The robot's cable trunk, 34 mm thick in a plastic sleeve, lies in one open turn on the floor of the base and winds and unwinds as the arm swings ±175°. We need a surface for it to slide on, because the floor is a painted steel cover. Take the swing axis as datum. At rest the trunk lies within 210 mm of it, and it spreads as it unwinds. The base's inner wall is round where it comes nearest, at radius 252, with a pocket at the back that runs to x = −305 and is 250 wide. Stay inside both. Height is short: 3 mm at most above the cover. The room is closed and dry, and the only load is the trunk's weight and rubbing. 400 a year.

The trunk must slide without wearing its sleeve, so I want a smooth plastic that needs no grease: PET. It carries almost nothing, and a flat sheet 2 mm thick stays inside the 3 mm of height. That makes it one outline, cut from sheet with a steel-rule die.

The outline follows the trunk's room. A circle of radius 235 about the swing axis covers the turn at rest with 25 mm to spare and keeps 17 from the round wall. A second circle of radius 100, centred 200 behind the axis, reaches x = −300, so the trunk still lies on plastic when it bulges into the pocket. Straight tangents join the two, and there is no corner for the sleeve to catch on. The sheet has no holes: a screw head would stand in the trunk's way. It is glued to the cover instead, so the trunk can't drag it along.

CAD program (OpenSCAD, mm):

```openscad
// Glide sheet.

$fn = 360;

GLIDE_SHEET = 2;
GLIDE_OUTLINE = [[0, 0, 235], [-200, 0, 100]];

// The outline round circles [x, y, r].
module belt(circles) {
    hull()
        for (c = circles)
            translate([c[0], c[1]])
                circle(r = c[2]);
}

linear_extrude(height = GLIDE_SHEET)
    belt(GLIDE_OUTLINE);
```
